When a tool changer's arm descends from its housing, a pin must rise and wedge behind the plunger that holds each 20 kg tool, within 15 mm of descent and without oil or power. In heights from the arm's lower face, the pin has a 28 mm bore, closed below, from 0 to 22.5 and an 8 mm hole from there to 36; a spring, 11 outside, stands in a 12 mm pocket sunk 14 into the bore's floor and pushes it up with 9 to 30 N, and a fixed plate at 56 holds it down while the raised arm swings through 60°. The plunger's 12 mm tail points at the pin's axis at height 20, its end coned 7° back from square; it stands 13 from that axis with a tool seated, comes as near as 5.4 when pushed back, and presses with 460 N in braking, all in coolant mist and chips, and 400 pins are needed a year.

The lock is a 7° cone on the pin's head, narrow end up. Under the tail's 460 N it tries to slide down, but friction holds it on the cone and on the opposite wall of the bore. At a coefficient of 0.1 each face holds 5.7°, together 11.4° against 7.

The head is 27.94 mm across to reach a tail 13 mm from the axis. The neck is only 7.94 mm, because the retreating tail comes within 5.4. At 54 mm long, the pin is held down with its head between heights 2 and 12.5, so the tail passes 1.5 mm above it. The cone meets the tail after about 7 mm of rise, and 3 mm remain for a slightly smaller flange. A 2.5 mm cylindrical land below the cone guides the head.

Coolant that collects in the closed bore can cover the head, and as the head rises it must flow down to fill the room beneath. Through the 0.03 mm gap round the land alone, the spring's 20 N or so would lift the pin at about 5 mm a second, and the 7 mm of rise would take over a second, when 15 mm of descent lasts a fraction of one. So four 4 mm holes run through the head, parallel to the axis and 8.5 mm from it, clear of the neck and the spring, with 2.5 mm of wall left under the cone. Through them the same push lifts the pin at about 0.4 m a second, and the 7 mm takes about 0.02 seconds.

The cone wedges and the tip rubs on the plate at every change, so the pin is turned and drilled from 16MnCr5, case-hardened to 58 HRC and ground.

CAD program (CadQuery, mm):

```python
"""Lock pin, narrow end up; z = 0 is its foot, which is 2 above the arm's lower face when the plate holds the pin down."""

from math import radians, tan
import cadquery as cq

RUN = 0.06
FRONT_T = 10
ARM_X = -66
LOCK_D = 8
LOCK_HEAD_D = 28
LOCK_HEAD_T = 10.5
LOCK_Z = 2
LOCK_LAND, WEDGE = 2.5, tan(radians(7))  # the head's self-locking cone rises until it meets the plunger's, on a flange of 98.4; one of 97.5 is locked with 0.2 of play
LOCK_L = -FRONT_T - ARM_X - LOCK_Z
LOCK_VENTS, LOCK_VENT_D, LOCK_VENT_R = 4, 4, 8.5  # holes that let coolant through the head as it rises

head_r = (LOCK_HEAD_D - RUN) / 2
pin_r = (LOCK_D - RUN) / 2

result = (
    cq.Workplane("XZ")
    .polyline([
        (0, 0),
        (head_r - 0.3, 0),
        (head_r, 0.3),
        (head_r, LOCK_LAND),
        (head_r - WEDGE * (LOCK_HEAD_T - LOCK_LAND), LOCK_HEAD_T),
        (pin_r, LOCK_HEAD_T),
        (pin_r, LOCK_L - 1),
        (pin_r - 1, LOCK_L),
        (0, LOCK_L),
    ])
    .close()
    .revolve(360, (0, 0, 0), (0, 1, 0))
    .faces("<Z")
    .workplane()
    .polarArray(LOCK_VENT_R, 0, 360, LOCK_VENTS)
    .hole(LOCK_VENT_D)
)
```
